Each support leg of a pallet stacker is bent upwards by its wheel. This member carries that moment sideways from the leg to the truck's side, where the mast stands. Coordinates in mm from the steering axis on the floor: x to the side, y to the rear, z up.

- Leg's outer face: x = 258; its front edge is at y = 97 above z = 95. Side guard's inner face: x = 383.7.
- Wall behind: y = 169.8. Shelf above: underside at z = 168.
- Torque about x: 5.3 kNm, with 6.2 kN of shear.
- A caster swivels about x = 275, y = 0 and sweeps a radius of 100 up to z = 125.
- An M10 screw with a 16 mm head comes up from below at x = 357, y = 134, and its head bears on the shelf.
- Needed: 600 a year, from inch stock.

Torque calls for a closed section; an open channel would twist. I take S355 box tube, 63.5 × 88.9 mm with a 7.9 mm wall, sawn to 125.7 mm so that it fills the space between leg and guard.

The wall's mid-line encloses 4,500 mm², so the shear stress is 5.3 kNm / (2 × 4,500 × 7.94) = 74 MPa. One 18 mm hole is drilled down through top and bottom walls. It passes the screw's 16 mm head, which then bears on the shelf itself. Beside the hole the mean stress rises to about 110 MPa, roughly half of what the steel bears in shear.

Set against wall and shelf, the tube's front lies at y = 106. That clears the caster by 6 mm and stands 9 mm behind the leg's front edge, enough for a strong fillet weld there.

The model, in FreeCAD:

```python
"""Side tube. The M10 screw goes up through it.

X counts from the steering axis, as in the brief; Y and Z count from the tube's centre, which lies at y = 138.0, z = 123.6.
"""

import FreeCAD as App
import Part
from FreeCAD import Vector

T6 = 6.35
T8 = 7.94
HALF_W = 390
MAST_Y = 246
RAIL_W = 120.65
RAIL_Y = MAST_Y - RAIL_W / 2
RAM_X = 357
RAM_Y = 134
FORK_X = 195
LEG_W = 126
TUBE_D = 63.5
TUBE_H = 88.9
TUBE_R = 10
KEY_WAY_D = 18
WALL_BACK = RAIL_Y - T8
WALL_Y = WALL_BACK - T8


def rounded_bar(x0, x1, depth, height, radius):
    """A bar along X, centred on the axis, with its long edges rounded."""
    bar = Part.makeBox(x1 - x0, depth, height, Vector(x0, -depth / 2, -height / 2))
    long_edges = [e for e in bar.Edges if e.BoundBox.XLength > (x1 - x0) / 2]
    return bar.makeFillet(radius, long_edges)


def torque_tube(x0, x1):
    """A box section along X, which takes a leg's moment out to the side of the mast."""
    outside = rounded_bar(x0, x1, TUBE_D, TUBE_H, TUBE_R)
    inside = rounded_bar(x0, x1, TUBE_D - 2 * T8, TUBE_H - 2 * T8, TUBE_R - T8)
    return outside.cut(inside)


tube = torque_tube(FORK_X + LEG_W / 2, HALF_W - T6)
key_way = Part.makeCylinder(KEY_WAY_D / 2, TUBE_H, Vector(RAM_X, RAM_Y - WALL_Y + TUBE_D / 2, -TUBE_H / 2))

result = tube.cut(key_way)
Part.show(result)
```
